- What the fingers pull to release a bolt: it stands out sideways from an upright stem, below a hand grip.
- Datum: the stem's axis. The stem is 12 mm across and has a flat-bottomed round seat, 10.2 mm wide, whose floor is 3 mm from the axis. An M6 thread runs on from there for 9 mm, out through the far side.
- The grip's underside is 42 mm above the bar's axis, and the stem lifts by 16 mm.
- It needs room for two or three fingers.
- Pull: 11 to 18 N in use. It must survive 100 N upward at its very end.
- Gloved, wet hands.
- It goes on after the stem is in place.
- 15 needed each year.

Bright round bar of 10 mm fits the seat as bought and is comfortable under a glove. It reaches 56 mm from the stem's axis, so 50 mm stand free for the fingers. With the stem lifted, 21 mm remain below the grip.

One end is turned down to an M6 stud, 8.5 mm long, which stays inside the 9 mm thread. A 2 mm relief behind the thread lets the shoulder pull tight on the seat's floor.

That shoulder matters. 100 N at the end makes 5.3 N m. The relief, 4.6 mm across, would see over 500 MPa if it bent alone. With the shoulder seated, the moment becomes a pull of about 5,300 / 5 = 1.06 kN in the stud, or 64 MPa on top of its tightening. The bar itself sees 54 MPa.

303 turns easily and doesn't rust in wet hands. The free end is chamfered 0.8 mm.

The part in CadQuery (millimetres):

```python
"""Finger bar.

z runs along the bar to its free end. z = 0 is the shoulder, which sits on the seat's floor, 3 mm from the stem's axis.
"""

import cadquery as cq

FINGER_D = 10
FINGER_SEAT = 3
FINGER_REACH = 56
FINGER_THREAD = 6
FINGER_STUD = 8.5
FINGER_RELIEF = 2


def finger_profile():
    r, end, stud, root = FINGER_D / 2, FINGER_REACH - FINGER_SEAT, FINGER_THREAD / 2, FINGER_THREAD / 2 - 0.7
    return [(root, -FINGER_STUD), (stud, 0.7 - FINGER_STUD), (stud, -FINGER_RELIEF), (root, -FINGER_RELIEF), (root, 0), (r, 0), (r, end - 0.8), (r - 0.8, end)]


profile = [(0, -FINGER_STUD), *finger_profile(), (0, FINGER_REACH - FINGER_SEAT)]

result = cq.Workplane("XZ").polyline(profile).close().revolve(360, (0, 0), (0, 1))
```
